- Four of these hold a heater block at 160 °C above a housing at about 45 °C and pass as little heat as possible.
- Datum: top of the housing floor.
- Lower seat: 1.5 mm below the datum, in a socket 10 mm across.
- Upper seat: 14.5 mm above the datum, in a socket 10 mm across and 1.5 mm deep, reached through a 12 mm relief in the block.
- An M4 clamping screw runs through the middle.
- Load: 360 N cold, 420 N hot, in compression, kept up by springs.
- The block's growth shifts the upper end about 0.1 mm sideways.
- All four must be the same length, or the hot plate tilts.
- 80 a year.

The seats fix the length at 16 mm, so material and wall decide the heat leak. PEEK at 9.9 mm outside and 4.5 mm inside has 61 mm² of section and passes 0.25 × 61e-6 / 0.016 × 115 = 0.11 W. The same tube in stainless would pass 7 W.

The ends, with a 0.2 mm chamfer, bear 420 / 55 = 7.6 MPa. PEEK softens near 143 °C, so creep at the hot end has to be tested; the springs follow a small loss of length.

The outside fits the sockets with 0.1 mm of play and stands about 1 mm clear in the relief, so the tube can lean with the block. It is turned from rod, and all four are faced against one stop to match their lengths.

The part in CadQuery (millimetres):

```python
"""Heat barrier; z = 0 is its lower end, 1.5 mm below the top of the housing floor."""

import cadquery as cq

EDGE = 0.4  # edge break
CLEAR = {2.5: 2.9, 3: 3.4, 4: 4.5}  # clearance holes
BARRIER_D = 9.9
BARRIER_L = 16

barrier = (
    cq.Workplane("XY")
    .circle(BARRIER_D / 2)
    .extrude(BARRIER_L)
    .edges("%CIRCLE")
    .chamfer(EDGE / 2)
    .faces(">Z")
    .workplane()
    .hole(CLEAR[4])
)

result = barrier
```
